In a swimming robot a 3 mm titanium rod ending in a 5.4 mm ball moves the edge of a thin silicone bell, and this part ties the ball to the skin. Take the ball's centre as datum: the rod runs inboard from it and enters its lever 17.5 mm away, while a nearly upright silicone wall, 0.5 mm thick and curved about the bell's axis, stands 3.3 mm outboard, with the bell's floor sloping in from its foot. The rod swings from 30° above level to 48° below it at 50 beats a minute, and pushes or pulls with up to 1.8 N. Everything lies in zinc bromide solution, and twelve are needed a year.

The joint has to hold a ball both ways, turn through almost 80° and not pierce a 0.5 mm skin. Silicone suits all three: it bonds to the bell, resists the salt solution and bends where a hinge would wear.

- A sleeve with a 1 mm wall follows the rod for 13 mm from the ball's centre, 4.5 mm short of the lever.
- Its bulb fits the 5.4 mm ball. It is trimmed flush where it meets the bell, which leaves about 0.5 mm of silicone between ball and skin. The 3 mm bore behind it keeps the ball captive without glue.
- A wing 20 mm wide and 1 mm thick spreads the 1.8 N along the skin. Its outer edge is shaped to the curved wall and the floor, where it is glued, and it flexes there as the rod swings.

It is moulded in two halves round a beaded core pin. The finished part is stripped off through its own sleeve, which has to stretch from 3 to 5.4 mm.

CAD program (FreeCAD, mm):

```python
"""Tip pocket. A sleeve with a bulb for the bead, on a flat wing that is glued near the foot of the bell's upright wall, the inner leaf of a pleat, and hinges there.

The origin is the ball's centre and x points outboard along the rod, which is drawn where it rises 8 degrees outward.
"""

import math
import FreeCAD as App
import Part
from FreeCAD import Vector

SKIN = 0.5  # wall of dome and floor
BELL_H = 125
RIM_Z = 171
TIP_R, TIP_Z = 120, 166  # the seam at a lever's tip
SCALLOP_IN, SCALLOP_UP = 5, 11  # the seam between two tips
PLEAT_H, PLEAT_IN = 14, 3.1  # its crest above the seam, and the floor's edge inside the seam
NECK_Z = 138
LEVERS = [45 + 60 * k for k in range(6)]
FLOOR_STEPS = 6  # sections to a gore
STEM_D = 60
STEM_R = STEM_D / 2
CRANK_Z, THROW, CRANK_ANGLE = 94, 10, -20
CONROD = 33
ROD_L = 147
DOME_SEAT = 60
PIVOT_R, PIVOT_Z = 80, 161
ARM, ARM_BEND = 16, 9  # inboard arm; the side rod hangs this much below its line
LUG_R, LUG_DROP, LINK = 66, 4, 49
SIDE_ROD_D = 3
SIDE_ROD_TO = 33.5
TIP_BEAD = 5.4
TIP_POCKET_L, TIP_POCKET_WALL, WING_W = 13, 1, 20  # grips each side rod and its bead, and holds them to the floor's edge

X, Y, Z = Vector(1, 0, 0), Vector(0, 1, 0), Vector(0, 0, 1)


def sin(angle):
    return math.sin(math.radians(angle))


def cos(angle):
    return math.cos(math.radians(angle))


def wrist_z(crank):
    return CRANK_Z + THROW * sin(crank) + math.sqrt(CONROD**2 - (THROW * cos(crank)) ** 2)


def arm_angle(crank):
    """How far the levers' inboard arms stand above level."""
    inward, rise = PIVOT_R - LUG_R, wrist_z(crank) + ROD_L - DOME_SEAT - LUG_DROP - PIVOT_Z
    reach = math.hypot(inward, rise)
    return math.degrees(math.atan2(rise, inward) - math.acos((ARM**2 + reach**2 - LINK**2) / (2 * ARM * reach)))


ARM_ANGLE = arm_angle(CRANK_ANGLE)
DROOP = ARM_ANGLE + ARM_BEND


def curve(points):
    spline = Part.BSplineCurve()
    spline.interpolate(Points=[Vector(r, 0, z) for r, z in points], Parameters=[float(k) for k in range(len(points))])
    return spline.toShape()


def lines(*points):
    ends = [Vector(r, 0, z) for r, z in points]
    return [Part.LineSegment(a, b).toShape() for a, b in zip(ends, ends[1:])]


def seam(t):
    """Radius and height of the seam, t of the way from one lever to the next."""
    return TIP_R - SCALLOP_IN * sin(180 * t), TIP_Z + SCALLOP_UP * sin(180 * t)


def floor_line(t):
    """The floor's meridian from the collar to the pleat, on its inner face."""
    rim_r, rim_z = seam(t)
    start, end, rise = STEM_R + SKIN, rim_r - SKIN, rim_z - SKIN - NECK_Z
    share = (rim_r - PLEAT_IN - SKIN - start) / (end - start)
    points = []
    for k in range(9):
        u = share * k / 8
        thick = SKIN * (1 + 0.2 * sin(180 * u * u))
        points.append((start + (end - start) * u, NECK_Z + rise * (0.2 * u + 0.8 * u**2.6) + thick))
    return points


def gored(section, steps):
    """One gore, lofted from lever to lever through radial sections, and repeated round the axis."""
    sections = [Part.Wire(section(k / steps)).rotated(Vector(), Z, LEVERS[0] + 60 * k / steps) for k in range(steps + 1)]
    gore = Part.makeLoft(sections, False, False, False, 8)
    skin = Part.makeCompound([face.rotated(Vector(), Z, a - LEVERS[0]) for a in LEVERS for face in gore.Faces])
    skin.sewShape()
    return Part.makeSolid(skin.Shells[0])


def lever_place(azimuth):
    """At the pivot, x along the side rod."""
    turn = App.Placement(Vector(), App.Rotation(Z, azimuth))
    return turn * App.Placement(Vector(PIVOT_R, 0, PIVOT_Z), App.Rotation(Y, DROOP))


def tip_place(azimuth):
    """At the middle of a side rod's bead, x along the rod."""
    return lever_place(azimuth) * App.Placement(Vector(SIDE_ROD_TO, 0, 0), App.Rotation())


def beaded_rod(length, wall=0):
    bead = Part.makeSphere(TIP_BEAD / 2 + wall, Vector(), X)
    rod = Part.makeCylinder(SIDE_ROD_D / 2 + wall, length, Vector(), -X)
    return bead.fuse(rod)


def corner(t):
    floor, top = floor_line(t), seam(t)[1] + PLEAT_H
    return [*lines((0, RIM_Z + BELL_H), (floor[-1][0], top), floor[-1]), curve(floor[::-1]), *lines(floor[0], (0, floor[0][1]))]


inside = gored(corner, FLOOR_STEPS).transformed(tip_place(LEVERS[0]).inverse().toMatrix())
sleeve, room = beaded_rod(TIP_POCKET_L, TIP_POCKET_WALL), beaded_rod(TIP_POCKET_L + 1)
wing = Part.makeBox(3 * TIP_BEAD, WING_W, TIP_POCKET_WALL, Vector(-TIP_BEAD / 2, -WING_W / 2, -TIP_POCKET_WALL))
pocket = sleeve.fuse(wing).common(inside).cut(room)

result = pocket
Part.show(result)
```
